We need the member that edges the floor of a mobile robot's cart, one along each of four sides, 48 a year. It stiffens the floor plate's rim and holds what is hung on the cart's side.

Datum: the floor plate's top face, at the middle of one edge. The plate is 5 mm steel, and its straight edge is 964 mm long. The sill's outer face lies 1.5 mm inside that edge. Side panels of 1.5 mm lie against this face; their M4 screws arrive 29 mm up, at 235, 305 and 447 mm to each side. A bumper rail lies below them; its M5 screws arrive 10 mm up, at 135 and 400 mm to each side.

A 38 kg battery slides out over the front sill on rails whose tops are 40 mm up, so the sill must end level with them. Indoor use, with knocks from the bumper.

The battery's rails fix the height at 40 mm, and the panels need a flat upright face. A 40 × 40 mm square tube gives both, and it welds straight to the steel floor. S235 tube is stock, so the part is only sawn, drilled and tapped.

The wall is 4 mm because the screws thread directly into it. M5 then has five turns and M4 nearly six; a 2 mm wall would leave M5 two and a half, and would need inserts.

The length is 930 mm. That leaves 17 mm of plate at each end for the weld, and keeps the sill clear of its neighbour round the corner. The outermost panel screws, at 447 mm, still sit 18 mm from the tube's end.

There are six M4 and four M5 threads, all in the outer face. The lower row, 10 mm up, clears the tube's bottom wall and its inner corner. The tube is powder coated together with the welded frame.

CAD program (CadQuery, mm):

```python
"""Sill. The origin lies on the ground under the cart's middle, with x outward and z up; the brief's datum is at (530, 0, 35)."""

import cadquery as cq


def grid(us, vs):
    return [(u, v) for u in us for v in vs]


CART_HALF = 530
CART_CORNER = 48
FLOOR = (30, 35)
TUBE = 40
TUBE_WALL = 4
SKIN = 1.5
SILL = 930
SEAM = 270
BUMPER_RAIL = (20, 2, 960)
BUMPER_Z = (24, 55)
BUMPER_SCREWS = grid((-400, -135, 135, 400), (FLOOR[1] + BUMPER_RAIL[0] / 2,))
SKIN_FOOT = BUMPER_Z[1] + 1
END_PANEL = (CART_HALF - CART_CORNER - SEAM) / 2


def skin_screws(half, middle=0):
    along = (middle + 35 - half, middle + half - 35)
    return grid(along, (SKIN_FOOT + 8,))


def bar(size, radius, length, centre):
    return (
        cq.Workplane("XY")
        .box(size, length, size)
        .edges("|Y")
        .fillet(radius)
        .translate((centre[0], 0, centre[1]))
    )


def box_tube(length, centre, wall=TUBE_WALL):
    """EN 10210."""
    return bar(TUBE, 1.5 * wall, length, centre).cut(bar(TUBE - 2 * wall, wall / 2, length, centre))


def tap(d, points):
    """The threads that a set of screws goes into."""
    return (
        cq.Workplane("YZ", origin=(CART_HALF - SKIN, 0, 0))
        .pushPoints(points)
        .circle(d / 2)
        .extrude(-2 * TUBE_WALL)
    )


SILL_AT = (CART_HALF - SKIN - TUBE / 2, FLOOR[1] + TUBE / 2)

SKIN_SCREWS = skin_screws(SEAM)
for s in (-1, 1):
    SKIN_SCREWS += skin_screws(END_PANEL, s * (SEAM + END_PANEL))

result = (
    box_tube(SILL, SILL_AT)
    .cut(tap(4, SKIN_SCREWS))
    .cut(tap(5, BUMPER_SCREWS))
)
```
